120,000 a year, two for each toy robot: the tread of its driven wheels, for tile, laminate and tabletops.

The wheel's rim is the datum. It is 66.2 mm across at its inner face and tapers to 65.7 mm at 16.8 mm further out; its wall is 1.6 mm thick and open towards the leg. Beside the rim, the leg comes up to 4.5 mm inboard of that inner face. The axle sits 36 mm above the floor. Each wheel carries 3.2 N, and its motor can give 0.17 N m at stall. A child fits the tread by hand without glue, and it must not creep off sideways when the robot turns on the spot.

It must grip a smooth floor and hold on the rim by itself, which calls for something soft and stretchy: moulded TPE.

The axle's height asks for 72 mm outside, on the rim. A tyre moulded at that size is too large: on the rim its tread is still 3.6 mm thick, so it measures 66.2 + 2 × 3.6 = 73.4 mm at the inner face and lifts the axle 0.7 mm too high. The outside is therefore moulded at 70.6 mm. On the rim the tread is then 2.9 mm thick, and the tyre measures 66.2 + 2 × 2.9 = 72 mm. The bore is under size, 64.7 mm at the inner face and 65.0 mm at the outer. On the rim it stretches by 2.3% and 1%, little enough for a child's fingers.

Since the rim tapers outward, a plain band could walk off. A lip 1 mm thick, which stands 1.15 mm in from the bore, therefore hooks behind the rim's inner face. It leaves 3.5 mm to the leg. The tread is 17 mm wide without the lip, and its outer edges are rounded 0.8 mm.

At stall the motor would push with 0.17/0.036 = 4.7 N. With 3.2 N on the wheel, that takes a friction of 1.5, so on most floors the tyre slips before the motor stalls.

The model, in CadQuery:

```python
"""Tyre. Its bore is under size: it is stretched over the rim, behind which its lip keeps it from walking off."""

import cadquery as cq

TYRE_R = 35.3  # as moulded; the rim stretches it to 36
RIM_R = 33
TYRE_W = 17
TYRE_LIP = 1

tyre = (
    cq.Workplane("XZ")
    .polyline([
        (RIM_R - 0.65, 0),
        (RIM_R - 1.8, 0),
        (RIM_R - 1.8, -TYRE_LIP),
        (TYRE_R, -TYRE_LIP),
        (TYRE_R - 0.17, TYRE_W),
        (RIM_R - 0.48, TYRE_W),
    ])
    .close()
    .revolve(360, (0, 0, 0), (0, 1, 0))
    .edges("%CIRCLE")
    .filter(lambda e: e.radius() > RIM_R)
    .fillet(0.8)
)

result = tyre
```
